A robot arm must park its gripper here blind, let go, and find it in the same place later.

- Datum: the middle of the parked tool; x across, y up the rack.
- The tool hangs by a plate 96 mm square and 12 mm thick, with 22 mm corners cut off. The plate has a 6.2 mm hole at (37, 29) and a 4.2 mm hole at (−37, −29).
- Below the plate hang a foot of 84 × 44 mm and a body of 56 × 104 mm. Under the body are the gripper's jaws, which span 52 mm in y when shut and 112 mm when wide open.
- Only one way round may fit.
- The holster lies on two bars, 45 mm wide, at y = ±77.5 mm, with M5 threads at x = −81 and +44 mm.
- The rack slopes 52° from level. The tool weighs 1.7 kg and must stay put while driving, yet come out with a straight pull.
- Outdoors. Two a year.

The arm arrives with some error, so the nest guides in stages. A 3 mm chamfer catches the plate, the walls leave it 0.5 mm a side in x, and two tapered pins of 6 and 4 mm set the final place. Their unequal size lets the tool in one way only.

Pins, walls and seat belong together, so I mill one piece, 225 × 185 × 34 mm, from 6061-T6 plate. Pocket corners of 8.5 mm let a 16 mm cutter run round them.

The floor is 5 mm thick. A cross-shaped window, 62 × 106 and 90 × 48 mm, lets foot and body hang through, and the plate rests on the floor left at the corners. Wide open, the jaws don't pass: they span 6 mm more than the window, and a longer one wouldn't help, as the bars stand only 110 mm apart. The arm must shut them before it parks the tool, and keep them shut until the tool is out again.

Behind a closed lower wall, rain stands up to 18 mm deep on this slope, over two of the screws. So two 6 mm holes drain the pocket through that wall, one near each end. They cut 0.5 mm into the floor, so that no sill holds water back.

On this slope gravity presses the tool in with only about 10 N. Two M12 ball plungers, 30 to 55 N each, snap over the plate's upper edge. A 13.5 mm hole in the outer wall lets tap and screwdriver reach the inner one. Whether they hold on rough ground has to be tested.

The model, in CadQuery:

```python
"""Tool holster. The open frame in the rack's middle, in which a tool is parked.

The origin is the middle of the frame's underside, with z out of the rack; the middle of the parked tool lies at x = 39."""

import math
import cadquery as cq

CLEAR = {3: 3.4, 4: 4.5, 5: 5.5, 6: 6.6, 8: 9, 10: 11, 12: 13.5}  # ISO 273 medium


class GRIP_PLATE:
    side = 96
    thick = 12


class RACK:
    rungs = (-55, -210)
    frame = (225, 185, 34)
    frame_x = -58
    frame_wall = 7


class NEST:
    x = 39
    room = (97, 106)
    corner = 8.5
    wall = (12, 5)
    window = ((62, 106), (90, 48))
    floor = 5
    lead_in = 3
    pins = (6, 4)
    pin_at = (37, 29)
    plunger = (12, 22, 8, 2.5)
    set_back = 0.6


class DRAIN:  # two holes in the lower wall; sink: how deep they cut into the floor
    d = 6
    x = 90
    sink = 0.5


def rounded_block(x, size, corner, z, height):
    """A block with rounded upright edges that stands on z, with its middle at x."""
    return (
        cq.Workplane("XY", origin=(x, 0, z))
        .rect(*size)
        .extrude(height)
        .edges("|Z")
        .fillet(corner)
    )


def nest_pins():
    """The holster's two unequal pins, from the middle of its nest."""
    return [(d, (k * NEST.pin_at[0], k * NEST.pin_at[1])) for d, k in zip(NEST.pins, (1, -1))]


def middle(a, b):
    return (a + b) / 2


FRAME_SCREW_X = (25, 100)


def frame_spots():
    return [(x - RACK.frame_x, y - middle(*RACK.rungs)) for x in (-FRAME_SCREW_X[1], FRAME_SCREW_X[0]) for y in RACK.rungs]


def plunger_z():
    """The height of the plungers in the nest's side walls; the balls bear on the upper edge of a parked plate."""
    _, _, ball, stroke = NEST.plunger
    across = (NEST.room[0] - GRIP_PLATE.side) / 2 + NEST.set_back + ball / 2 - stroke
    return NEST.floor + GRIP_PLATE.thick + round(math.sqrt((ball / 2) ** 2 - across ** 2))


lead = NEST.lead_in

wide, high, deep = RACK.frame
wall, nest_from, nest_wide = RACK.frame_wall, NEST.x - NEST.room[0] / 2 - NEST.wall[0], NEST.room[1] + 2 * NEST.wall[1]

# the nest, with a lead-in round its mouth
holster = (
    cq.Workplane("XY")
    .box(wide, high, deep, centered=(True, True, False))
    .cut(rounded_block(NEST.x, NEST.room, NEST.corner, NEST.floor, deep))
    .faces(">Z")
    .edges(cq.selectors.BoxSelector(
        (nest_from, -nest_wide / 2, deep - 1),
        (NEST.x + NEST.room[0] / 2 + 1, nest_wide / 2, deep + 1),
    ))
    .chamfer(lead)
)

# the pocket round the nest
pocket = (
    cq.Workplane("XY", origin=(0, 0, NEST.floor))
    .box(wide - 2 * wall, high - 2 * wall, deep, centered=(True, True, False))
    .cut(
        cq.Workplane("XY", origin=(nest_from, 0, NEST.floor))
        .box(wide, nest_wide, deep, centered=(False, True, False))
    )
    .edges("|Z")
    .fillet(8.5)
)
holster = holster.cut(pocket)

# windows in the floor
holster = holster.cut(rounded_block(-62, (70, 112), 8.5, 0, NEST.floor))
for window in NEST.window:
    holster = holster.cut(rounded_block(NEST.x, window, 5.5, 0, NEST.floor))

# screw and pin holes in the floor
holster = holster.cut(
    cq.Workplane("XY").pushPoints(frame_spots()).circle(CLEAR[5] / 2).extrude(NEST.floor)
)
for d, spot in nest_pins():
    holster = holster.cut(
        cq.Workplane("XY", origin=(NEST.x, 0, 0)).center(*spot).circle(d / 2).extrude(NEST.floor)
    )

# plungers
for s in (-1, 1):
    holster = holster.cut(
        cq.Workplane("YZ", origin=(NEST.x + s * NEST.room[0] / 2, 0, plunger_z()))
        .circle(NEST.plunger[0] / 2)
        .extrude(s * (NEST.plunger[1] + 3))
    )

# tap and screwdriver reach the inner plunger through it
holster = holster.cut(
    cq.Workplane("YZ", origin=(-wide / 2, 0, plunger_z()))
    .circle(CLEAR[NEST.plunger[0]] / 2)
    .extrude(wall)
)

# rain leaves the pocket below the nest through them
holster = holster.cut(
    cq.Workplane("XZ", origin=(0, -high / 2, NEST.floor + DRAIN.d / 2 - DRAIN.sink))
    .pushPoints([(-DRAIN.x, 0), (DRAIN.x, 0)])
    .circle(DRAIN.d / 2)
    .extrude(-(wall + 2))
)

result = holster
```
